Fitters need a closed surface on the middle of an open steel deck frame, to stand on and to keep dropped tools out of the frame. The frame's top is level: tubes 25 mm wide run both ways on 510 mm centres. On fifteen crossings stand round bosses, 50 mm across and 32 high, at x = −510, 0 and 510 and y = −1020 to 1020 in steps of 510 from the middle one. The payload bolts to these bosses and rests on them alone. The sheet is welded to the tubes. Cover at least 1.1 × 2.2 m about the middle boss and allow for a 1 kN foot anywhere. The frame is open for 1.8 m each way from the middle. Twenty a year.

Since the payload rests on the bosses, 27 mm above this sheet, the plate carries only people. I use 5 mm S235 at 1250 × 2500, a whole stock sheet, with the corners rounded to 10 mm.

Fifteen laser-cut holes of 60 mm let the plate go on after the bosses are welded. At 51 mm they would be only 0.5 mm clear all round, and the sheet would ride about 2.5 mm high on a 3 mm weld round each boss's foot. 60 mm gives 5 mm all round, 3 for the weld and 2 for bosses that stand a little off. The sheet sits 70 mm off the middle boss in x; it still covers every boss, with 20 mm beyond the outermost on the short side, 15 of them sheet.

The weakest places are the two corners on the wide side, which reach 172 mm past the last tube one way and 217 the other. Counting only a strip held at the nearer tube, 203 wide there because the 60 mm hole takes 15 from it, 1 kN gives 172,500/(202.7 × 5²/6) = 204 MPa, below the 235 MPa yield. The plate weighs about 120 kg, so I would not go thicker.

The model, in FreeCAD:

```python
"""Payload plate. The origin is the middle of the sheet's underside, 70 mm toward +x from the middle boss."""

import FreeCAD as App
import Part
from FreeCAD import Vector

EYE_BOLT_L = 28
BAY, OUTER_BAY = 510, 440
PAYLOAD_PLATE, PAYLOAD_X = (1250, 2500, 5), 70
PAYLOAD_BOSS = (16, 50, EYE_BOLT_L + 4)  # welded on the nodes: M16 for the load's bolts, and deep enough to seat the DIN 580 eye bolts that lift the deck
PAYLOAD_BOSS_GAP = 5                    # all round: 3 for the weld at a boss's foot, 2 for bosses that stand a little off
UPPER_LINES = [-2 * BAY - 2 * OUTER_BAY, -2 * BAY - OUTER_BAY, *(k * BAY for k in range(-2, 3)), 2 * BAY + OUTER_BAY, 2 * BAY + 2 * OUTER_BAY]
PAYLOAD_NODES = [(x, y) for x in (-BAY, 0, BAY) for y in UPPER_LINES[2:-2]]

length, width, thickness = PAYLOAD_PLATE
plate = Part.makeBox(length, width, thickness, Vector(-length / 2, -width / 2, 0))
plate = plate.makeFillet(10, [e for e in plate.Edges if e.BoundBox.ZLength > thickness / 2])

holes = [
    Part.makeCylinder(PAYLOAD_BOSS[1] / 2 + PAYLOAD_BOSS_GAP, thickness + 2, Vector(x - PAYLOAD_X, y, -1))
    for x, y in PAYLOAD_NODES
]
plate = plate.cut(holes)

result = plate
Part.show(result)
```
